Background: a phone-sized housing lies in a holder and is clamped from its right side by a bar that moves 10 mm. The bar touches the housing directly.

Requirements, measured from the middle of the plate that carries the bar, at that plate's underside:
- Carrier: a vertical edge from y −28 to 28, with M3 threads at y ±8, 4 up, 7 deep
- The bar enters the holder through an opening from y −69 to 51
- The holder's floor is 4 below the datum; a sliding frame passes 9 above it
- The basic setting leaves 8 mm between the carrier's edge and the holder's outer face when open
- Clamping force up to 40 N, possibly all at one end of the bar
- No screw head may touch the housing
- 200 bars a year

A long contact keeps the housing square to the opposite wall, so the bar nearly fills the opening: 114 mm long, from −66 to 48, with 3 mm spare at each end. It is 11 mm high, 1 mm clear of the floor and 1 mm clear of the frame.

The worst case is 40 N at the longer end, 38 mm beyond the carrier's edge. In milled 6061-T6, 6 mm thick, that gives 40 × 38/(11 × 36/6) = 23 MPa. The edge only props the bar, and the nearer screw, 20 mm further in, holds it; so the end bends by up to 40 × 38² × (38 + 20)/(3 × 69 000 × 198) = 0.08 mm.

The 6 mm also let the screws disappear. Their counterbores are 3.5 deep for 3 mm heads, so the heads stay 0.5 behind the clamping face, and 2.5 mm of metal remain under them. The bar still leaves 2 mm to the holder when open.

Seen from the front, its four corners have a 1 mm radius; the clamping face itself is flat.

The part in build123d (millimetres):

```python
"""Push bar. x = 0 is the carrier's edge, and the clamping face looks toward -x; y and z are measured as in the brief."""

from itertools import product as pairs
from build123d import *

def grid(us, vs):
    return list(pairs(us, vs))


def both(half, middle=0):
    return middle - half, middle + half


CLEARANCE = {3: 3.4, 4: 4.5, 5: 5.5, 6: 6.6, 8: 9}
COUNTERBORE = {3: 6.5, 4: 8, 5: 9.5, 6: 11}
SUNK = {3: 3.5, 4: 4.5, 5: 5.5, 6: 6.5}
COMB_T = 8
BAR_T = 6
BAR_SPAN = (-66, 48)
BAR_SCREW_Y = both(8)


def left(points, x):
    return [Pos(x, y, z) * Rot(0, -90, 0) for y, z in points]


def outline(*corners):
    """A polygon; a corner's third number is its radius."""
    with BuildSketch() as shape:
        Polygon(*[corner[:2] for corner in corners], align=None)
        for u, v, *radius in corners:
            if radius and radius[0]:
                fillet(shape.vertices().sort_by_distance((u, v, 0))[0], radius[0])
    return shape.sketch


def window(u0, u1, v0, v1, radius=0):
    return outline((u0, v0, radius), (u1, v0, radius), (u1, v1, radius), (u0, v1, radius))


def pad(sketch, plane, start, end, mode=Mode.ADD):
    extrude(plane.offset(start) * sketch, amount=end - start, dir=plane.z_dir, mode=mode)


def turned(*profile):
    """A solid of revolution from (diameter, z) corners."""
    with BuildPart() as solid:
        with BuildSketch(Plane.XZ):
            Polygon(*[(d / 2, z) for d, z in profile], align=None)
        revolve(axis=Axis.Z)
    return solid.part


def sink(places, *profile):
    tool = turned((0, 0), *profile, *([(0, profile[-1][1])] if profile[-1][0] else []))
    with Locations(*places):
        add(tool, mode=Mode.SUBTRACT)


def counterbored(places, size, depth, head=None):
    head = head or SUNK[size]
    sink(places, (COUNTERBORE[size], 0), (COUNTERBORE[size], -head), (CLEARANCE[size], -head), (CLEARANCE[size], -depth))


with BuildPart() as bar:
    pad(window(*BAR_SPAN, -3, COMB_T, 1), Plane.YZ, -BAR_T, 0)
    counterbored(left(grid(BAR_SCREW_Y, [COMB_T / 2]), -BAR_T), 3, BAR_T)

result = bar.part
```
